An indicator on an equipment front has to be seen from the aisle, though its LED sits on a board whose surface is 8 mm behind the front. This part brings the light out through a 2.8 mm hole in 1 mm painted steel sheet. Round the hole lies a 0.2 mm label film with a 4 mm opening. Four such indicators stand in a row, 11.5 mm apart. The part goes in from the front and must not be pushed or pulled out by a passing finger. The yearly need is 16,000.

Light pipe, lens and fixing can be one small moulding in clear polycarbonate, which is tough enough for a steel retaining washer to bite into.

The domed lens is 3.6 mm across and 1.2 mm high. It overlaps the hole by 0.4 mm all round, so it cannot be pushed through, and sits inside the film's opening. The stem is 2.5 mm thick and 5.5 mm long, which leaves 2.5 mm before the board for the LED.

A bought push-on washer grips the stem behind the sheet, where the stem is still parallel. The rear half tapers to 2.2 mm, which leads the washer on and helps the stem out of the mould. There is no snap hook and so no undercut: the mould simply parts under the lens.

The part in CadQuery (millimetres):

```python
"""Lamp window. A light pipe: its lens lies on z = 0, its stem passes through the face and takes a push-on clip."""

import math

import cadquery as cq

LENS_D = 3.6
LENS_H = 1.2
PIPE_D = 2.5
PIPE_L = 5.5

# The domed face is a sphere centred on the axis, LENS_H / 2 high
dome_r = ((LENS_D / 2) ** 2 + (LENS_H / 2) ** 2) / LENS_H
dome_mid = (LENS_D / 4, LENS_H - dome_r + math.sqrt(dome_r**2 - (LENS_D / 4) ** 2))

result = (
    cq.Workplane("XZ")
    .moveTo(0, -PIPE_L)
    .lineTo(PIPE_D / 2 - 0.15, -PIPE_L)
    .lineTo(PIPE_D / 2, -PIPE_L / 2)
    .lineTo(PIPE_D / 2, 0)
    .lineTo(LENS_D / 2, 0)
    .lineTo(LENS_D / 2, LENS_H / 2)
    .threePointArc(dome_mid, (0, LENS_H))
    .close()
    .revolve(360, (0, 0, 0), (0, 1, 0))
)
```
